This plate is the datum of an indoor robot's base; everything else stands on it. Positions are x, y in mm from the base's centre, front at −y.

- Underside 42 above the floor; stay within a 242 radius.
- M6 screws from below: rods (±146, ±50), long spacers (±112, ±84), castor-deck spacers (±98, ±110), (±128, ±178), (±56, ±178).
- Each long spacer may press down with 130 N.
- Castors swivel at (±149, ±127) and (0, ±194), sweeping a 36 radius at this level.
- Drive wheels, 170 × 45, at (±195, 0). They and their 38 × 52 axle caps at (±146, 0) must come out downward.
- M4 screws from above (±14, ±98), from below (±54, −222).
- Cliff sensors (±88, ±197): 10 mm snouts, M3 screws 12 either side in x.
- 26 mm grommets at (62, −128), (−62, 128).
- Damp-mopped floors; 600 a year.

The plate has many holes in exact places and no need for height, so I laser-cut it from 4 mm S235 and zinc plate it against damp. One cut places every hole from the same datum.

Each long spacer stands only 30 mm from a castor-deck spacer. Its 130 N therefore bends the plate with 3.8 N·m, about 43 MPa over a 40 mm strip less its 6.6 mm screw hole.

The outline starts as a 238 mm radius disc. Six notches of 43 mm radius, open to the rim, leave 7 mm round the swinging castor wheels. At each side a 254 mm long notch clears the drive wheel, with 5 mm beside the tyre. A 58 mm wide window joins it and lets the axle cap through with 3 mm each side.

The M4 and M3 holes are tapped straight into the plate. At 4 mm thick it gives M4 more than five threads, so no nuts are needed there.

CAD program (CadQuery, mm):

```python
"""Bottom plate. Open notches clear the castors, and each wheel drops out through it with its axle cap."""

import math
import cadquery as cq

SIDES = (1, -1)
CLEAR = {2.2: 2.6, 2.9: 3.4, 3: 3.4, 4: 4.5, 4.2: 4.8, 5: 5.5, 6: 6.6, 8: 9}
PLATE_LUGS = [(x * 54, -222) for x in SIDES]
WHEEL_W = 45
TRACK = 390
ROD_X = 146
ROD_Y = 50
CARRIER_W = 36
CAP_PITCH = (20, 32)
CORNER_CASTOR, MIDDLE_CASTOR = (149, 127), 194
CASTOR_WELL = 86
PLATE_T = 4
BOTTOM_R = 238
SHORT_SPACERS = [(x * a, -b) for a, b in ((98, 110), (128, 178), (56, 178)) for x in SIDES]
LONG_SPACER = (112, 84)
CLIFF_AT, CLIFF_PITCH, SENSOR_HOLE = (88, 197), 24, 12
BAY_SCREW = (14, 98)


def grid(middle, pitch):
    """The corners of a hole pattern; two if one pitch is 0."""
    return list(dict.fromkeys((middle[0] + x * pitch[0] / 2, middle[1] + y * pitch[1] / 2) for y in SIDES for x in SIDES))


def quadrants(x, y):
    return [(a * x, b * y) for b in SIDES for a in SIDES]


def both_ends(places):
    """Places at the plate's front, and the same turned half round to its rear."""
    return [*places, *((-x, -y) for x, y in places)]


RODS, LONG_SPACERS, DECK_SPACERS = quadrants(ROD_X, ROD_Y), quadrants(*LONG_SPACER), both_ends(SHORT_SPACERS)
FRONT_CASTORS = [*((side * CORNER_CASTOR[0], -CORNER_CASTOR[1]) for side in SIDES), (0, -MIDDLE_CASTOR)]
CASTORS = both_ends(FRONT_CASTORS)
CLIFFS = both_ends(grid((0, -CLIFF_AT[1]), (2 * CLIFF_AT[0], 0)))
CLIFF_SCREWS = [p for at in CLIFFS for p in grid(at, (CLIFF_PITCH, 0))]
LIGHT_WAYS = both_ends([(62, -128)])
SMALL_WAY = 26

wheel_ways = (
    cq.Workplane("XY")
    .pushPoints([(x * (TRACK + WHEEL_W) / 2, 0) for x in SIDES])
    .rect(2 * WHEEL_W + 10, 2 * CORNER_CASTOR[1] if False else 2 * CORNER_CASTOR[1])
    .extrude(PLATE_T)
)
plate = cq.Workplane("XY").circle(BOTTOM_R).extrude(PLATE_T).cut(wheel_ways)

for x, y in CASTORS:
    notch = (
        cq.Workplane("XY")
        .transformed(rotate=(0, 0, math.degrees(math.atan2(y, x))))
        .moveTo(math.hypot(x, y) + 30, 0)
        .slot2D(60 + CASTOR_WELL, CASTOR_WELL)
        .extrude(PLATE_T)
    )
    plate = plate.cut(notch)

plate = (
    plate.edges("|Z")
    .filter(lambda e: math.hypot(e.Center().x, e.Center().y) > BOTTOM_R - 0.1 or abs(e.Center().y) < CORNER_CASTOR[1] - 38)
    .fillet(4)
)

cap_ways = (
    cq.Workplane("XY")
    .pushPoints([(x * (ROD_X + CARRIER_W / 2), 0) for x in SIDES])
    .rect(2 * CARRIER_W + 10, CAP_PITCH[1] + 26)
    .extrude(PLATE_T)
    .edges("|Z")
    .fillet(6)
)
plate = plate.cut(cap_ways)

for places, d in ((LIGHT_WAYS, SMALL_WAY), (CLIFFS, SENSOR_HOLE), (RODS + LONG_SPACERS + DECK_SPACERS, CLEAR[6]), (PLATE_LUGS + quadrants(*BAY_SCREW), 4), (CLIFF_SCREWS, 3)):
    plate = plate.cut(cq.Workplane("XY").pushPoints(places).circle(d / 2).extrude(PLATE_T))

result = plate
```
